We need a seal for the cover over the cable space at the back of a robot's forearm. The cover is a rectangle 230.5 long and 120 high with 9 mm corners. Take its front edge and centre line as datum. M4 screws stand 8, 146.5 and 210.5 mm behind that edge, 52 mm above and below the centre line, in 12 mm bosses. The cover's rim is 6.4 mm wide. The aluminium face below it surrounds a window of 190 x 86 mm, roughly central. The cover is a stiff casting, with a skirt about 17 mm deep. The joint doesn't move. It is hosed every day with cleaning agents and must be tight to IP67. Fitters open it to reach the cables. Plan for 400 a year.

A stiff cover on a flat face can squeeze solid rubber, so this is 1 mm FKM sheet, which withstands the cleaning agents. It is planned to sit at 0.8 mm when fitted.

It is a rectangular frame 6.4 mm wide, as wide as the cover's rim. Its outer edge is 0.6 mm inside the cover's, so its inner 0.6 mm lies beyond the rim and seals nothing; the other 5.8 mm is squeezed. Pressed from 1 to 0.8 mm, that strip spreads by about 0.7 mm on each side (5.8 x 0.2 / 0.8 / 2). It fills the gap at the cover's edge and stands about 0.1 mm proud, so no groove is left to hold dirt.

The screws stand 8 mm in from the edge, too far in for so narrow a frame. Each therefore gets a rounded tab of 5.6 mm radius with a 4.5 mm hole. The tab lies under the 12 mm boss and stops water that comes down the screw.

Between the first and second screws the rim runs 138.5 mm unclamped. I rely on the deep skirt there, and the leak test must confirm it. A steel-rule die cuts frame, tabs and holes together.

The part in FreeCAD (millimetres):

```python
"""Rear gasket. x runs forward and is measured from the robot's wrist centre, so the cover's front edge lies at x = -370.5; y is the height from the centre line."""

import FreeCAD as App
import Part
from FreeCAD import Vector

GASKET = 1
CLEAR = {3: 3.4, 4: 4.5, 5: 5.5, 6: 6.6, 8: 9, 10: 11, 12: 13.5, 16: 18}
FOREARM_SPLIT = -370
FOREARM_STEP = -602
FOREARM_HALF = 60
REAR_COVER_HOLES = [(-378.5, 52), (-517, 52), (-581, 52)]
Z = Vector(0, 0, 1)


def belt(centres, r):
    """The outline of a belt laid anticlockwise round circles of one radius."""
    ways = [(b - a).normalize() for a, b in zip(centres, centres[1:] + centres[:1])]
    normals = [way.cross(Z) for way in ways]
    edges = []
    for k, centre in enumerate(centres):
        ahead = centres[(k + 1) % len(centres)]
        start, end = centre + normals[k - 1] * r, centre + normals[k] * r
        middle = centre + (ways[k - 1] - ways[k]).normalize() * r
        edges += [Part.Arc(start, middle, end).toShape(), Part.LineSegment(end, ahead + normals[k] * r).toShape()]
    return Part.Wire(edges)


def frame(x, y, wide, high, corner):
    """The corner centres of a rounded rectangle."""
    return [Vector(x + i * (wide / 2 - corner), y + j * (high / 2 - corner), 0) for i, j in ((1, 1), (-1, 1), (-1, -1), (1, -1))]


def above_and_below(points):
    return [Vector(x, way * z, 0) for x, z in points for way in (1, -1)]


def sheet(outline, thickness):
    """A flat piece."""
    return Part.Face(outline).extrude(Z * thickness)


corner = 9
REAR_COVER = frame((FOREARM_STEP + FOREARM_SPLIT) / 2 + 0.25, 0, FOREARM_SPLIT - FOREARM_STEP - 1.5, 2 * FOREARM_HALF, corner)

width = 7
edge = -0.6
holes = above_and_below(REAR_COVER_HOLES)
m = 4

# A band with a tab to each screw
rim, tab = belt(REAR_COVER, corner + edge), 1.4 * m
tabs = []
for hole in holes:
    near = rim.distToShape(Part.Vertex(hole))[1][0][0]
    tabs.append(sheet(belt([hole, near], tab), GASKET))
opening = sheet(belt(REAR_COVER, corner - width), GASKET).cut(tabs)

screws = [Part.makeCylinder(CLEAR[m] / 2, GASKET, hole) for hole in holes]

result = sheet(rim, GASKET).cut(opening).cut(screws)
Part.show(result)
```
